- Job: left half (y > 0) of the hollow link between a robot arm's base joint and shoulder joint. The other half meets it on the plane y = 0.
- Datum: the crossing of the two joint axes.
- Shoulder joint: axis z. Its 74.5 mm round body enters from z = 0 to 11. Its motor reaches about 50 mm in, 66 across for the first 25 mm and 47 beyond.
- Base joint: axis x. The same 74.5 mm body enters from x = 119 back to 108.
- Each body has eight radial M3 threads, 6 mm from its joint plane, every 45 degrees from 22.5. A 2 mm pin stands out 11.25 degrees from the plane y = 0, on this half's side: toward +x on the shoulder joint's body, toward +z on the base joint's.
- A flat lead passes inside.
- Load: 32 N m about z for seconds, 37 at most.
- Outdoors, damp. Two a year.

The load is small for metal, but any bending shows at the far end of the arm, so the link is a closed aluminium tube. No cutter reaches round the bend inside a one-piece link. It is therefore milled as an open half, inside and out, and TIG welded to its partner. The seam lies on y = 0, where bending about z gives almost no stress.

The wall is 1.5 mm. At the slimmest section, about 62 x 35 mm, 32 N m gives some 11 MPa. Toward each mouth the wall thickens to form a 1.2 mm step, on which the joint body stops.

The collars are bored to 74.55 mm after welding, which removes the weld's distortion. A 2.1 mm slot in each takes the pin. The hollow behind the shoulder collar has a 7 mm radius for a ball mill. That mouth has three screw holes in this half and the other has four, because no driver reaches the place that faces the neck.

CAD program (CadQuery, mm):

```python
"""Left shoulder shell."""

import math
import cadquery as cq

SHOULDER = 119
SHELL = 1.5
GAP = 0.3
MOUTH_PLAY = 0.05
MOUTH_STEP = 1.2
MOUTH_LAND, MOUTH_RUN = 1, 14  # behind the step the wall runs straight, and then thins out
PEG_D = 2
PEG_SLOT = 2.1
THROAT = 7  # the hollow between a collar and its link is round enough for a ball mill

# The large joint module, which sits in both mouths
MODULE_R = 74.5 / 2
COLLAR = MODULE_R + 2.95
BAND = 11
SCREW_Z = 6
COUNT = 8

X = cq.Vector(1, 0, 0)
Y = cq.Vector(0, 1, 0)
Z = cq.Vector(0, 0, 1)
CLEAR = {3: 3.4}


def dome(r, z, rows):
    """Sections that fan round the throat beside a mouth of radius r; rows are (angle in the throat; outer x, z; half width)."""
    return [(r + THROAT * (1 - math.cos(math.radians(angle))), z + THROAT * math.sin(math.radians(angle)), *rest) for angle, *rest in rows]


DOME = dome(41, 12, [(0, -41, 12, 41), (13, -40, 25, 41), (28, -33, 41, 40), (45, -17, 52, 37.5), (64, 4, 55, 35), (86, 26, 54, 33)])
SHOULDER_ROWS = DOME + [(54, 19, 46, 53, 32), (65, 16, 62, 51, 31), (75, 7, 74, 49, 32), (82, -8, 83, 47, 34), (89, -25, 91, 45, 37), (97, -37, 98, 43, 39.5), (107, -41, 107, 41, 41)]


def even(rows, count):
    """Rows at even steps, on curves through the given ones that never overshoot them."""
    steps = [(math.dist(a[:2], b[:2]) + math.dist(a[2:4], b[2:4])) / 2 for a, b in zip(rows, rows[1:])]
    rates = [[(v - u) / h for u, v in zip(a, b)] for a, b, h in zip(rows, rows[1:], steps)]
    slopes = [rates[0], *([2 * p * q / (p + q) if p * q > 0 else 0 for p, q in zip(a, b)] for a, b in zip(rates, rates[1:])), rates[-1]]
    out = []
    for i in range(count):
        s, k = i * sum(steps) / (count - 1), 0
        while k < len(steps) - 1 and s > steps[k]:
            s, k = s - steps[k], k + 1
        t, h = s / steps[k], steps[k]
        out.append([(1 + 2 * t) * (1 - t) ** 2 * a + t * (1 - t) ** 2 * h * p + t * t * (3 - 2 * t) * b + t * t * (t - 1) * h * q
                    for a, b, p, q in zip(rows[k], rows[k + 1], slopes[k], slopes[k + 1])])
    return out


def inset(rows, wall, rim):
    """The sections of the room inside a shell; toward each mouth the wall grows to the rim."""
    def walls(i):
        run = [0]
        for a, b in zip(rows, rows[1:]):
            run.append(run[-1] + math.dist(a[i:i + 2], b[i:i + 2]))
        return [wall + sum((rim - wall) * max(1 - far / MOUTH_RUN, 0) ** 2 for far in (s, run[-1] - s)) for s in run]

    out = []
    for k, (row, *thick) in enumerate(zip(rows, walls(0), walls(2))):
        inner, outer = cq.Vector(*row[:2]), cq.Vector(*row[2:4])
        ways, flare = [(outer - inner).normalized(), (inner - outer).normalized()], 0
        if 0 < k < len(rows) - 1:
            runs = [cq.Vector(*rows[k + 1][i:i + 2]) - cq.Vector(*rows[k - 1][i:i + 2]) for i in (0, 2)]
            ways = [Z.cross(runs[0]).normalized(), runs[1].cross(Z).normalized()]
            flare = 2 * (rows[k + 1][4] - rows[k - 1][4]) / (runs[0] + runs[1]).Length
        inner, outer = inner + ways[0] * thick[0], outer + ways[1] * thick[1]
        out.append((inner.x, inner.y, outer.x, outer.y, row[4] - sum(thick) / 2 * math.hypot(1, flare)))
    return out


def skin(rows):
    """One side of a link: a smooth face through half ovals that fan round from a joint's mouth into the link."""
    def half_oval(x0, z0, x1, z1, half):
        middle = cq.Vector((x0 + x1) / 2, 0, (z0 + z1) / 2)
        u, v, step = cq.Vector((x0 - x1) / 2, 0, (z0 - z1) / 2), Y * half, math.pi / 8
        points = [middle + u * math.cos(k * step) + v * math.sin(k * step) for k in range(9)]
        edge = cq.Edge.makeSpline(points, tangents=[v * step, v * -step], parameters=list(range(9)), scale=False)
        return cq.Wire.assembleEdges([edge, cq.Edge.makeLine(edge.endPoint(), edge.startPoint())])

    body = cq.Solid.makeLoft([half_oval(*row) for row in rows])
    # the oval side lies farther out than the flat seam and the two ends
    return max(body.Faces(), key=lambda f: f.Center().y)


def walled(outside, inside):
    """The wall between two skins: it is flat at the seam, and runs on straight to each collar."""
    faces = [outside, inside]
    for edge in outside.Edges():
        start, end = edge.startPoint(), edge.endPoint()
        other = min(inside.Edges(), key=lambda e: (e.startPoint() - start).Length + (e.endPoint() - end).Length)
        rim = cq.Face.makeFromWires(cq.Wire.assembleEdges([
            edge,
            cq.Edge.makeLine(end, other.endPoint()),
            other,
            cq.Edge.makeLine(start, other.startPoint()),
        ]))
        if abs(edge.positionAt(0.5).y) < SHELL:
            faces.append(rim)
            continue
        way = X if (start.x + end.x) / 2 > SHOULDER / 2 else Z * -1
        land = cq.Solid.extrudeLinear(rim, way * MOUTH_LAND)
        faces += sorted(land.Faces(), key=lambda f: f.Center().dot(way))[1:]
    return cq.Solid.makeSolid(cq.Shell.makeShell(faces)).fix()


def half_collar(angles):
    """The half of a collar that has the dowel's slot, with screws at the given angles; it slides over half a module, from the joint's gap along +z."""
    bore = MODULE_R + MOUTH_PLAY / 2
    collar = (
        cq.Workplane("XZ")
        .polyline([(bore, GAP + 0.4), (bore + 0.4, GAP), (COLLAR, GAP), (COLLAR, BAND), (bore, BAND)])
        .close()
        .revolve(360, (0, 0, 0), (0, 1, 0))
    )
    slot = (
        cq.Workplane("XY")
        .box(COLLAR - MODULE_R + 2, PEG_SLOT, SCREW_Z + PEG_D / 2 + 0.5, centered=(False, True, False))
        .translate((MODULE_R - 1, 0, 0))
        .rotate((0, 0, 0), (0, 0, 1), 90 / COUNT)
    )
    collar = collar.cut(slot)
    for angle in angles:
        way = cq.Vector(math.cos(math.radians(angle)), math.sin(math.radians(angle)), 0)
        place = cq.Plane(origin=way * (COLLAR + 0.3) + Z * SCREW_Z, xDir=Z, normal=way)
        collar = (
            collar.copyWorkplane(cq.Workplane(place))
            .pushPoints([(0, 0)])
            .cskHole(CLEAR[3], 7.6, 90, depth=4)
        )
    return collar.intersect(cq.Workplane("XY").box(100, 50, 20, centered=(True, False, False)))


rows = even(SHOULDER_ROWS, 31)
room = inset(rows, SHELL, rows[0][4] - MODULE_R + MOUTH_STEP)
wall = walled(skin(rows), skin(room))

# A crowded ring leaves out the screws that face along x, where no driver reaches
ring = [180 / COUNT + 360 / COUNT * k for k in range(COUNT // 2)]
near_collar = half_collar(ring[1:])
end_mouth = cq.Location(cq.Vector(SHOULDER, 0, 0), Y, -90)
far_collar = cq.Workplane(obj=half_collar(ring).val().moved(end_mouth))

result = cq.Workplane(obj=wall).union(near_collar).union(far_collar)
```
